- Closes one side of a robot's turret over motor and cables; takes coolant and knocks. 400 a year.
- Datum: turning axis and floor, seen from that side as (u, height); y runs outward from the middle.
- Seats on the turret: y = 121 above height 355, y = 86 from 288 to 355. They are cut separately, so their levels scatter. At 288 a ledge of the turret runs out to the skin and closes the cover's open foot.
- On the upper seat lies a round flange, 174 across about (50, 535), up to y = 127.
- M4 threads, upper seat: (50, 630), (143, 559), (-50, 561), (124, 452), (-93, 452). Lower seat: (±94, 342), (±93, 305), (0, 302).
- Continues the turret's skin. Height: u from, to; y of the side: 305: -122, 121; 136. 375: -117, 118; 167. 465: -100, 140; 182. 535: -74, 155; 182. The top is round, radius 105 about (50, 535).
- Cables and their strap reach y = 174 about (50, 561), and swing with the arm about (50, 535).

The skin curves in every direction and is about 350 mm high. At 400 a year that calls for a sand casting in A356, cast face up on a core that also forms the stepped seat. Only the seat, the lower edge, the screw places and the ends of two ears (see below) are milled, then it is painted.

The wall is 4 mm. At the widest point the inside therefore lies at y = 178, and 0.3 mm further in once the screws have drawn the cover on to its seat, which leaves 3.7 mm over the cable strap. Beside the screw notches the wall thins to 2.5 mm.

A flat gasket can't press evenly on two levels that scatter, so both seats are cut 0.3 mm short to make room for a bead of liquid gasket. The screws draw the cover in until one level touches; the bead fills what is left open at the other and at the lower edge.

The ten screws stand in notches 10 mm wide that open to the outside. Cast ears inside carry them down to the seat. From the turret's seat to the screw head it is 22 mm at the upper seat and the pair at height 342, 8 mm at the pair at 305, and 37 mm at the foot, so three screw lengths serve.

As cast, the ear at (50, 630) ends 0.7 mm from the round flange on the upper seat, and the ear at (143, 559) 1.7 mm from it. A sand casting doesn't hold the first, nor surely the second, so some covers would not go on. The ends of both ears are therefore milled back to a radius of 89 mm about (50, 535), from the seat to y = 129, in the same set-up as the seat. That gives 2 mm of room and leaves at least 3.7 mm beside the screw holes.

CAD program (build123d, mm):

```python
"""Turret cover. The origin is on the floor at the turning axis; x runs against the brief's u, y outward and z up."""

import math
from bisect import bisect
from functools import cache
from itertools import accumulate
from typing import NamedTuple
from build123d import *

SHOULDER_OFFSET, SHOULDER_HEIGHT = 50, 535
J2 = Vector(-SHOULDER_OFFSET, 0, SHOULDER_HEIGHT)
DRAFT = math.tan(math.radians(1.5))  # the skin is drawn along y; the cover parts at its seat
STOCK, STEEP_STOCK = 2.5, 4  # the turret's machining allowances; this cover is cast 2 beyond the turret's seat instead
RISING = Plane((0, 0, 0), x_dir=(0, 0, 1), z_dir=(0, 1, 0))  # rows follow z and span x


def section(s, lo, hi, half, n, m, slope):
    """The outline at s: lo to hi in the parting, half to each side of it; n and m say how full it is each way."""
    centre, a, spans = (lo + hi) / 2, (hi - lo) / 2, 16
    lean = min(slope * half, 0.6 * a)
    turns = [math.pi / 2 * (1 - math.cos(math.pi * k / 200)) / 2 for k in range(201)]
    quarter = [((a - lean * (r := math.sin(t) ** (2 / m))) * max(math.cos(t), 0) ** (2 / n) * (k < 200), half * r) for k, t in enumerate(turns)]
    steps = [(q[0] - p[0], q[1] - p[1]) for p, q in zip(quarter, quarter[1:])]
    bends = [abs(math.atan2(-v[0], v[1]) - math.atan2(-u[0], u[1])) for u, v in zip(steps[:1] + steps, steps)]
    run = [0, *accumulate(math.hypot(*u) + 0.12 * (a + half) * b for u, b in zip(steps, bends))]
    spots = [(bisect(run, d := run[-1] * k / (spans // 2)) - 1, d) for k in range(1, spans // 2)]
    side = [quarter[0], *(tuple(p + (q - p) * (d - run[i]) / (run[i + 1] - run[i]) for p, q in zip(quarter[i], quarter[i + 1])) for i, d in spots)]
    points = [*side, (0, half), *((-u, v) for u, v in side[::-1])]
    first = math.dist(side[0], side[1])
    halves = []
    for way in (1, -1):
        ends = [Vector(0, -lean, k * way * half).normalized() * first for k in (1, -1)]
        halves.append(Edge.make_spline([Vector(s, centre + u, way * v) for u, v in points], ends, parameters=list(range(spans + 1)), scale=False))
    return Wire(halves)


def even(rows, count):
    """Rows at even steps, on curves that pass through the given ones and never overshoot them."""
    steps = [math.hypot(b[0] - a[0], max(abs(v - u) for u, v in zip(a[1:4], b[1:4]))) for a, b in zip(rows, rows[1:])]
    rates = [[(v - u) / h for u, v in zip(a, b)] for a, b, h in zip(rows, rows[1:], steps)]
    slopes = [rates[0], *([2 * p * q / (p + q) if p * q > 0 else 0 for p, q in zip(a, b)] for a, b in zip(rates, rates[1:])), rates[-1]]
    out = []
    for i in range(count):
        s, k = i * sum(steps) / (count - 1), 0
        while k < len(steps) - 1 and s > steps[k]:
            s, k = s - steps[k], k + 1
        t, h = s / steps[k], steps[k]
        out.append([(1 + 2 * t) * (1 - t) ** 2 * a + t * (1 - t) ** 2 * h * p + t * t * (3 - 2 * t) * b + t * t * (t - 1) * h * q
                    for a, b, p, q in zip(rows[k], rows[k + 1], slopes[k], slopes[k + 1])])
    return out


def body(rows, at, count=20):
    """A smooth, drafted solid through rows (s, lo, hi, half, n, m)."""
    rows = even(rows, count)
    near = [(rows[max(k - 1, 0)], rows[min(k + 1, count - 1)]) for k in range(count)]
    steep = [min(math.hypot(1, max(abs(b[1] - a[1]), abs(b[2] - a[2])) / (b[0] - a[0])), 4) for a, b in near]
    return Solid.make_loft([at * section(*row, DRAFT * k) for row, k in zip(rows, steep)])


def hollow(rows, wall):
    """The rows of the room inside: each moved in by the wall, square to the skin."""
    out = []
    for k, row in enumerate(rows):
        a, b = rows[max(k - 1, 0)], rows[min(k + 1, len(rows) - 1)]
        lo, hi, half = (wall * math.hypot(1, (b[i] - a[i]) / (b[0] - a[0])) for i in (1, 2, 3))
        out.append((row[0], row[1] + lo, row[2] - hi, row[3] - half, *row[4:]))
    return out


def barrel(s, across, radius, half, edge, n, m, angles=(32, 44, 56, 68, 77, 84)):
    """Rows that close a body as a barrel about y, centred at (s, across), with a rounded edge."""
    rows = []
    for angle in angles:
        along, chord = radius * math.sin(math.radians(angle)), radius * math.cos(math.radians(angle))
        into = max(1 - (radius - along) / edge, 0)
        rows.append((s + along, across - chord, across + chord, half - edge * (1 - math.sqrt(1 - into ** 2)), n + (3 - n) * into, m))
    return rows


def pad(side, size, radius, low, high, at=(0, 0), turn=0, draft=0):
    """A boss or core with rounded corners along a side's normal, of the given size at low."""
    with BuildSketch() as shape:
        RectangleRounded(*size, radius)
    return side.location * Location((*at, low), turn) * Solid.extrude_taper(shape.face(), (0, 0, high - low), draft) if draft else \
        side.location * Location((*at, low), turn) * Solid.extrude(shape.face(), (0, 0, high - low))


def polar(radius, angle):
    return radius * math.cos(math.radians(angle)), radius * math.sin(math.radians(angle))


NEAR, FAR = Plane.XZ, Plane((0, 0, 0), x_dir=(-1, 0, 0), z_dir=(0, 1, 0))
UP = (Align.CENTER, Align.CENTER, Align.MIN)
CLEAR = {3: 3.4, 4: 4.5, 5: 5.5, 6: 6.6, 8: 9, 10: 11}  # ISO 273 medium
DRILL_POINT = math.tan(math.radians(20))  # of a 140 degree drill


def stand(side, points, height):
    return [side.location * Pos(u, v, height) for u, v in points]


class Skim(NamedTuple):
    """A face milled flat right across."""
    note: str
    side: Plane
    floor: float
    size: tuple
    at: tuple = (0, 0)
    rise: float = 10

    def waste(self):
        with Locations(*stand(self.side, [self.at], self.floor)):
            Box(*self.size, self.rise, align=UP)


class Pockets(NamedTuple):
    """Pockets, slots or notches with round corners, at places (u, v, turn)."""
    note: str
    side: Plane
    size: tuple
    radius: float
    top: float
    floor: float
    places: list

    def waste(self):
        with BuildSketch() as shape:
            with Locations(*(Location((u, v), turn) for u, v, turn in self.places)):
                SlotOverall(*self.size) if 2 * self.radius == self.size[1] else RectangleRounded(*self.size, self.radius)
        extrude(self.side.offset(self.floor) * shape.sketch, amount=self.top - self.floor + 0.2, dir=self.side.z_dir)


class Holes(NamedTuple):
    """Holes that are "drilled" or "reamed" (through, or blind with the drill's point), or "spot" faces."""
    note: str
    side: Plane
    points: list
    d: float
    top: float
    floor: float
    kind: str = "drilled"
    blind: bool = False

    def waste(self):
        with Locations(*stand(self.side, self.points, self.floor - (not self.blind and self.kind != "spot"))):
            Cylinder(self.d / 2, self.top - self.floor + 1.2, align=UP)
            if self.blind:
                Cone(self.d / 2, 0, self.d / 2 * DRILL_POINT, align=UP, rotation=(180, 0, 0))


def machine(features):
    """Cuts the features from the part that is being built."""
    with BuildPart() as chips:
        for feature in features:
            feature.waste()
    add(chips.part, mode=Mode.SUBTRACT)


def notches(note, side, screws, width, top, floor):
    """Screw seats at (u, v, way) that open to the edge that way."""
    return Pockets(note, side, (2.5 * width, width), width / 2, top, floor, [(u + polar(0.75 * width, way)[0], v + polar(0.75 * width, way)[1], way) for u, v, way in screws])


def spots(screws):
    return [screw[:2] for screw in screws]


BASE_TOP = 269
TURRET_LOW = BASE_TOP + 2
TURRET_HALF = 182
HEAD_R = 105
TURRET_ROWS = [  # z, front, rear, half width, fullness along x and y
    (TURRET_LOW - STEEP_STOCK, -122, 122, 122, 2, 2), (285, -122, 122, 126, 2.15, 2.15), (305, -121, 122, 136, 2.5, 2.5), (325, -118, 121, 146, 2.8, 2.9),
    (345, -116, 120, 155, 3.1, 3.3), (375, -118, 117, 167, 3.7, 4.3), (405, -123, 112, 175, 4.5, 5.5), (435, -131, 107, 180, 5.4, 7),
    (465, -140, 100, 182, 6.3, 8.5), (495, -149, 91, 182, 7, 10), (535, -155, 74, 182, 7.5, 11), (565, -151, 57, 182, 7.5, 11)]
COVER_SEAT, COVER_STEP, COVER_LOW = 121, (288, 355), 86  # the large cover lies on two levels
TURRET_COVER_WALL, SEALANT = 4, 0.3  # liquid gasket fills the stepped seat, and takes up the scatter of its two levels
COVER_HIGH_SCREWS = [(50, 630, 90), (143, 559, 15), (-50, 561, 145), (124, 452, -20), (-93, 452, 165)]  # seen from the far side
COVER_LOW_SCREWS = [(94, 342, 0), (-94, 342, 180), (93, 305, 0), (-93, 305, 180)]
COVER_FOOT_SCREW = [(0, 302, -90)]
COVER_SCREW_SEATS = [(COVER_HIGH_SCREWS, COVER_SEAT, 22), (COVER_LOW_SCREWS[:2], COVER_LOW, 22), (COVER_LOW_SCREWS[2:], COVER_LOW, 8), (COVER_FOOT_SCREW, COVER_LOW, 37)]


@cache
def turret_skin(wall=0):
    rows = hollow(TURRET_ROWS, wall) + barrel(J2.Z, J2.X, HEAD_R - wall, TURRET_HALF - wall, 26 - wall, 7, 11)
    crown = J2.Z + HEAD_R - wall - 0.9
    roof = [(-200, crown - 200 * DRAFT), (0, crown), (200, crown - 200 * DRAFT), (200, 700), (-200, 700)]  # the draft over the top
    return body(rows, RISING, 28) - Solid.extrude(Face(Wire.make_polygon([(J2.X - 50, y, z) for y, z in roof])), (100, 0, 0))


def cover_space(stock):
    """All that lies beyond the large cover's stepped seat."""
    (low, high), seat, step = COVER_STEP, COVER_SEAT + stock, COVER_LOW + stock
    lean = 0.04 * stock / STOCK if stock > 1 else 0
    outline = [(step, low + stock), (200, low + stock - lean * 110), (200, 700), (seat, 700), (seat, high - stock + lean * 35), (step, high - stock)]
    return Solid.extrude(Face(Wire.make_polygon([(-200, y, z) for y, z in outline])), (400, 0, 0))


@cache
def turret_cover_outside():
    return turret_skin() & cover_space(-2)


@cache
def turret_cover_room():
    with BuildPart() as room:
        add(turret_skin(TURRET_COVER_WALL))
        for screws, seat, _ in COVER_SCREW_SEATS:
            out = 9.5 if seat == COVER_LOW else 11  # the deep ears lose more to their draft
            add([pad(NEAR, (40, 20), 9.5, -190, -70, (-u - polar(out, way)[0], v + polar(out, way)[1]), -way, 1.5) for u, v, way in screws], mode=Mode.SUBTRACT)
    return room.part


TURRET_COVER_CUTS = [
    Skim("lower seat", NEAR, -COVER_LOW - SEALANT, (260, 90), (0, sum(COVER_STEP) / 2)),
    Pockets("upper seat and step", NEAR, (330, 310), 10, 4 - COVER_LOW, -COVER_SEAT - SEALANT, [(-20, COVER_STEP[1] - SEALANT + 155, 0)]),
    Pockets("lower edge", NEAR, (270, 24), 10, 4 - COVER_LOW, -135, [(0, COVER_STEP[0] + SEALANT - 12, 0)]),
    Holes("ends of two ears", NEAR, [(J2.X, J2.Z)], 178, -COVER_SEAT, -129, "spot"),  # milled round, clear of the turret's flange: 174 across, up to y = 127
    *(notches("screw seats", FAR, screws, 10, TURRET_HALF, seat + grip) for screws, seat, grip in COVER_SCREW_SEATS),
    *(Holes("screws", FAR, spots(screws), CLEAR[4], seat + grip, seat) for screws, seat, grip in COVER_SCREW_SEATS),
]


@cache
def turret_cover_casting():
    return turret_cover_outside() - turret_cover_room()


with BuildPart() as part:
    add(turret_cover_casting())
    for side in (NEAR, FAR):
        machine([feature for feature in TURRET_COVER_CUTS if feature.side == side])

result = part.part
```
